- Magnet body of a spring-applied brake: it houses coil and springs, and pulls the armature back.
- Datum: its outer pole face; z runs rearward.
- Armature: a steel ring, 55 to 104 mm, 0.2 mm in front.
- Coil: 64.4 to 85.6 mm across, 6.5 mm long, potted; its lead leaves outward at 285 degrees.
- Six springs, 5.5 mm across, must be 8.2 mm long when the brake is closed, 57 N each.
- Three spacing sleeves on a 96 mm circle from 30 degrees, with 7 mm shoulders and noses 4.96 mm across, 1.5 mm long. Their M3 screws reach 7.2 mm past the datum and hold here.
- Behind: an aluminium ring with a 104 mm centring lip and three M3 screws on 96 mm from 90 degrees.
- A 53 mm hub turns inside; its 86 mm disc starts at z = 11.2.
- Without current the armature must let go; 2,500 a year.

S235 carries flux well and turns easily from tube, coil pocket included; the lead's slot is then milled and the body zinc plated.

The pocket runs from 64 to 86 mm and is 7 mm deep. In front it leaves an inner pole of 55 to 64 mm, 841 mm², and an outer one 9 mm wide. The 3.2 mm back passes π x 64 x 3.2 = 643 mm². The total length of 10.2 mm stays 1 mm clear of the turning disc.

Springs, sleeves and rear screws all share the 96 mm circle in the wide outer pole, 30 degrees apart. The spring pockets are 6 mm across, with 2 mm of steel on the inside and 1 mm on the outside. They are 8 mm deep, so with the 0.2 mm gap a closed spring is 8.2 mm long.

The inner pole stands back 0.05 mm. It never touches the armature, so leftover magnetism cannot hold it there.

A 4 mm slot, 5.5 mm deep, takes the lead out between a sleeve and a spring.

The part in CadQuery (millimetres):

```python
"""Brake yoke."""

import cadquery as cq

edge, burr = 0.5, 0.3
slip = 0.04
pitch = {3: 0.5, 4: 0.7, 5: 0.8, 6: 1}
brake_d, brake_pcd, brake_screws, brake_clock = 104, 96, 3, 30
residual_gap = 0.05
yoke_t, yoke_bore_d, coil_pocket, coil_pocket_h, coil_slot_w, coil_slot_h, yoke_tap = 10.2, 55, (64, 86), 7, 4, 5.5, 5.5
sleeve_nose_d = 5
sleeve_in = 1.5
springs = 6
spring_pocket_d = 6
spring_pocket_h = 8
brake_angle = 285


def drill_depth(size, thread):
    return thread + 2 * pitch[size]


def open_pocket(width, reach=12):
    """A slot with a round inner end, open toward +X; here it takes the coil's lead."""
    return cq.Workplane("XY").center(reach / 2, 0).slot2D(reach + width, width)


outer_r = (brake_d - slip) / 2
bore_r = yoke_bore_d / 2
coil_r = sum(coil_pocket) / 4

# Half section of the turned piece, with its chamfers
yoke = (
    cq.Workplane("XZ")
    .polyline([
        (outer_r - burr, 0),
        (outer_r, burr),
        (outer_r, yoke_t - edge),
        (outer_r - edge, yoke_t),
        (bore_r + edge, yoke_t),
        (bore_r, yoke_t - edge),
        (bore_r, residual_gap + burr),
        (bore_r + burr, residual_gap),
        (coil_r, residual_gap),
        (coil_r, 0),
    ])
    .close()
    .revolve(360, (0, 0, 0), (0, 1, 0))
)

coil_room = cq.Workplane("XY").circle(coil_pocket[1] / 2).circle(coil_pocket[0] / 2).extrude(coil_pocket_h)
lead_slot = (
    open_pocket(coil_slot_w, brake_d / 4)
    .extrude(coil_slot_h)
    .translate((coil_r, 0, 0))
    .rotate((0, 0, 0), (0, 0, 1), brake_angle)
)
yoke = yoke.cut(coil_room).cut(lead_slot)

# The front face looks along -Z, so angles on it run the other way
front = cq.Workplane(cq.Plane(origin=(0, 0, 0), xDir=(1, 0, 0), normal=(0, 0, -1)))
rear = cq.Workplane("XY", origin=(0, 0, yoke_t))

yoke = (
    yoke.copyWorkplane(front)
    .polarArray(brake_pcd / 2, 0, 360, springs)
    .cskHole(spring_pocket_d, spring_pocket_d + 2 * burr, 90, spring_pocket_h)
)
yoke = (
    yoke.copyWorkplane(front)
    .polarArray(brake_pcd / 2, -brake_clock, 360, brake_screws)
    .cskHole(sleeve_nose_d, sleeve_nose_d + 2 * burr, 90, sleeve_in + edge)
)
yoke = (
    yoke.copyWorkplane(front)
    .polarArray(brake_pcd / 2, -brake_clock, 360, brake_screws)
    .hole(3, yoke_t)
)

# Countersunk blind threads, each ending in its core hole
yoke = (
    yoke.copyWorkplane(rear)
    .polarArray(brake_pcd / 2, brake_clock + 60, 360, brake_screws)
    .cskHole(3, 3 + 2 * burr, 90, yoke_tap)
)
yoke = (
    yoke.copyWorkplane(rear)
    .polarArray(brake_pcd / 2, brake_clock + 60, 360, brake_screws)
    .hole(3 - pitch[3], drill_depth(3, yoke_tap))
)

result = yoke
```
